- Fixed body of a robot's servo joint. z = 0 is the link's face, + toward the output.
- Link: eight M4 screws reaching 5 mm, 87 mm circle, first at 22.5°; 62 mm through bore, its first 2 mm locating.
- Output bearing: 52 × 7 mm, front at z 0.5. A 43 mm flange turns in front.
- Ring gear: 54.98 mm, z −6.5 to −17.1, with three 3 × 6 mm round keys on a 55 mm circle from z −10.8. An M56 × 0.75 nut follows, to −25.4; its 54.98 mm pilot, z −17.1 to −19.3, centres it in the ring gear's seat.
- Stator: 61 mm bore with a flat 30 mm from the axis at 175°, z −8.5 to −23.5.
- Rotor: 88 mm, from z −8.5 rearward.
- Rear plate: 88.94 mm spigot, face at z −29.5, seven M2 screws on a 93 mm circle at 45° steps; leads pass at −5°.
- Loads: 25 N m on the ring gear, 1,460 N across the output bearing or 1,120 N pressed inward, which ends at the nut; the nut's clamp of 2 kN, which ends at the lip in front of the bearing; 40 W from the stator.
- Dry, 0 to 40 °C. 1,500 a year.

One piece must align the bearing, ring gear and nut and carry the stator's heat to the link. I turn it from 6061-T6 bar, with those three seats finished in one set-up, then mill it and black-anodise it with those seats masked, since the film would take about half of their 0.02 mm play.

An inner tube does both jobs: gears inside, stator outside, about 3 mm of metal between, less at the keyways and the thread. A flat on the tube keys the stator. The ring gear's seat has 0.02 mm of play for retaining compound, since a press fit would loosen as the aluminium warms; three keyways take the torque.

The drum wall is 1.5 mm thick and thickens to 4.5 mm at the seven M2 threads. The front wall is 3.3 mm, with 2 mm pockets that save mass. Between the inner bays, metal stays 8 mm deep for the M4 threads. They are blind, so a long screw cannot reach the rotor. At 0° there is no rib, which leaves the leads their way.

The part in CadQuery (millimetres):

```python
"""Housing."""

from math import cos, hypot, radians, sin, tan
import cadquery as cq

DRUM_D, DRUM_END, DRUM_CHAMFER = 98, -29.5, 0.7
BOSS_D, BOSS_H, LIP_D = 62, 2, 43.6
STATIONS = 8
STATION = 360 / STATIONS
MOUNT_D, MOUNT_R, MOUNT_DEPTH = 4, 43.5, 8  # host link: 8 x M4 on PCD 87
POCKET_IN, POCKET_OUT, POCKET_SPAN, POCKET_DEPTH, POCKET_CORNER = 31.5, 46, 31, 2, 3
BUMP_R, BUMP_AT = 2.5, 47.5
VENT_D, VENT_Z, VENT_ANGLES = 2.8, -14, (5.5, 19)
LEAD_IN = 0.3
BOND, SLIP = 0.04, 0.02  # play on the diameter of a bonded seat, and of a steel ring that retaining compound for 175 C holds in aluminium
PLATE_SCREW_D = 2
WALL_D, RIB_D, RIB_SPAN, FLOOR_Z = 95, 89, 15, -3.3
BAY_IN, BAY_SPAN, BAY_CORNER = 40, 36, 4.5
SHOULDER_D, TUBE_END, PILOT_BACK, RELIEF_D, RELIEF_W = 63, -25.5, -19, 56.3, 1.5
MAIN_OUTSIDE, MAIN_OUTER, MAIN_FRONT = 52, 49, 0.5  # 6808-ZZ
RING_D = 55
RING_SEAT_Z = -6.3
KEYS = 3
KEY_D = 3
KEY_Z = -10.8
KEYWAY_D = KEY_D + 0.1  # the keys are bedded in the compound, and leave the ring gear free to centre until it sets
NUT_D = 56
STATOR_BORE = 61
STATOR_FLAT = 30
STACK = 15
STACK_FRONT = -8.5
SCREW_R = 46.5
SCREW_ANGLES = [k * STATION for k in range(1, STATIONS)]  # the motor leads take the eighth station
LEAD_ANGLE = -5
DRILL_POINT, MOUTH = 140, 0.2
MOUNT_THREAD = (MOUNT_D, 5.5, 3.3, 6.6)  # blind, so that no screw of the host can reach the rotor
DRUM_THREAD = (PLATE_SCREW_D, 5.8, 1.6, 6.6)


def polar(r, angle):
    return r * cos(radians(angle)), r * sin(radians(angle))


HOUSING_OUTSIDE = [(BOSS_D, BOSS_H, 0.5), (BOSS_D, 0), (DRUM_D, 0, DRUM_CHAMFER), (DRUM_D, DRUM_END, 0.2)]
HOUSING_MOUTH = [(RIB_D, DRUM_END, LEAD_IN), (RIB_D, -MOUNT_DEPTH)]
HOUSING_WELL = [(2 * BAY_IN, -MOUNT_DEPTH), (2 * BAY_IN, FLOOR_Z), (SHOULDER_D, FLOOR_Z), (SHOULDER_D, STACK_FRONT),
                (STATOR_BORE - BOND, STACK_FRONT), (STATOR_BORE - BOND, TUBE_END, LEAD_IN)]
HOUSING_THREAD = [(NUT_D, TUBE_END, 0.2), (NUT_D, PILOT_BACK - RELIEF_W), (RELIEF_D, PILOT_BACK - RELIEF_W), (RELIEF_D, PILOT_BACK)]
HOUSING_SEATS = [(RING_D, PILOT_BACK), (RING_D, RING_SEAT_Z), (MAIN_OUTSIDE + SLIP, RING_SEAT_Z, LEAD_IN), (MAIN_OUTSIDE + SLIP, MAIN_FRONT)]
HOUSING_LIP = [(MAIN_OUTER, MAIN_FRONT), (MAIN_OUTER, MAIN_FRONT + 0.3), (LIP_D, MAIN_FRONT + 0.3), (LIP_D, BOSS_H)]


def chamfered(outline):
    """The corners (diameter, z) of a closed turned outline, with its chamfers worked in."""
    corners = []
    for k, (d, z, *chamfer_) in enumerate(outline):
        if not chamfer_:
            corners.append((d, z))
            continue
        for d2, z2, *_ in (outline[k - 1], outline[(k + 1) % len(outline)]):
            share = chamfer_[0] / hypot((d2 - d) / 2, z2 - z)
            corners.append((d + (d2 - d) * share, z + (z2 - z) * share))
    return corners


def turned(outline):
    points = [(d / 2, z) for d, z in chamfered(outline)]
    return cq.Workplane("XZ").polyline(points).close().revolve(360, (0, 0, 0), (0, 1, 0))


def sector(inner, outer, span):
    """Part of a ring, even about +x."""
    return (
        cq.Sketch()
        .segment(polar(inner, -span / 2), polar(outer, -span / 2))
        .arc(polar(outer, -span / 2), (outer, 0), polar(outer, span / 2))
        .segment(polar(outer, span / 2), polar(inner, span / 2))
        .arc(polar(inner, span / 2), (inner, 0), polar(inner, -span / 2))
        .assemble()
    )


def blind(d, depth, drill, drilled):
    """A tapped or reamed blind hole down from z = 0, with its mouth and the drill's point."""
    point = drill / 2 / tan(radians(DRILL_POINT / 2))
    return turned([(0, 0), (d + 2 * MOUTH, 0), (d, -MOUTH), (d, -depth), (drill, -depth),
                   (drill, -drilled), (0, -drilled - point)])


def front(z):
    return cq.Workplane("XY", origin=(0, 0, z))


def back(z):
    """The plane at z, looking toward the rear."""
    return cq.Workplane(cq.Plane((0, 0, z), (1, 0, 0), (0, 0, -1)))


def radial(r, angle, z):
    return cq.Workplane(cq.Plane((*polar(r, angle), z), (0, 0, 1), (*polar(1, angle), 0)))


def around(tool, angles):
    """Copies of a tool, turned about the drum's axis."""
    return tool.newObject([tool.val().rotate(cq.Vector(0, 0, 0), cq.Vector(0, 0, 1), a) for a in angles])


def face_pocket():
    return (
        sector(POCKET_IN, POCKET_OUT, POCKET_SPAN)
        .push([(BUMP_AT, 0)])
        .circle(BUMP_R, mode="s")
        .reset()
        .vertices()
        .fillet(POCKET_CORNER)
    )


def wall_rib():
    """What the cutter leaves on the drum's wall round a rear screw."""
    return (
        sector(RIB_D / 2, WALL_D / 2 + 0.5, RIB_SPAN)
        .push([polar(WALL_D / 2 - BAY_CORNER, a) for a in (-RIB_SPAN / 2, RIB_SPAN / 2)])
        .circle(BAY_CORNER, mode="s")
        .reset()
    )


def bay():
    """The room between the bosses of two mounting holes."""
    return sector(BAY_IN - 1, WALL_D / 2, BAY_SPAN).vertices(">X").fillet(BAY_CORNER)


ALL_ANGLES = [k * STATION for k in range(STATIONS)]

housing = turned(HOUSING_OUTSIDE + HOUSING_MOUTH + HOUSING_WELL + HOUSING_THREAD + HOUSING_SEATS + HOUSING_LIP)

# thin wall
housing = housing.cut(front(-MOUNT_DEPTH).circle(WALL_D / 2).circle(BAY_IN).extrude(DRUM_END + MOUNT_DEPTH))
bay_tool = front(FLOOR_Z).placeSketch(bay()).extrude(-MOUNT_DEPTH - FLOOR_Z)
housing = housing.cut(around(bay_tool, ALL_ANGLES))
rib = front(FLOOR_Z).placeSketch(wall_rib()).extrude(DRUM_END - FLOOR_Z)
housing = housing.union(around(rib, SCREW_ANGLES))

# lead-in for the rear plate's spigot
housing = housing.cut(
    cq.Workplane(obj=cq.Solid.makeCone(RIB_D / 2 + LEAD_IN, RIB_D / 2 - LEAD_IN, 2 * LEAD_IN, cq.Vector(0, 0, DRUM_END)))
)

# flat that keys the stator
housing = housing.cut(
    front(STACK_FRONT)
    .center(BOND / 2 - STATOR_FLAT - 0.5, 0)
    .rect(1, STACK)
    .extrude(TUBE_END - STACK_FRONT)
    .rotate((0, 0, 0), (0, 0, 1), LEAD_ANGLE)
)

pocket_tool = front(0).placeSketch(face_pocket()).extrude(-POCKET_DEPTH)
housing = housing.cut(around(pocket_tool, ALL_ANGLES))

mount_hole = blind(*MOUNT_THREAD).val()
housing = housing.cut(
    front(0)
    .pushPoints([polar(MOUNT_R, a + STATION / 2) for a in ALL_ANGLES])
    .eachpoint(lambda loc: mount_hole.moved(loc), True)
)

# keyways for the ring gear
housing = housing.cut(
    front(KEY_Z)
    .pushPoints([polar(RING_D / 2, k * 360 / KEYS) for k in range(KEYS)])
    .circle(KEYWAY_D / 2)
    .extrude(TUBE_END - KEY_Z)
)

drum_hole = blind(*DRUM_THREAD).val()
housing = housing.cut(
    back(DRUM_END)
    .pushPoints([polar(SCREW_R, a) for a in SCREW_ANGLES])
    .eachpoint(lambda loc: drum_hole.moved(loc), True)
)

for angle in VENT_ANGLES:
    housing = housing.cut(radial(DRUM_D / 2, angle, VENT_Z).circle(VENT_D / 2).extrude(WALL_D - DRUM_D))

result = housing
```
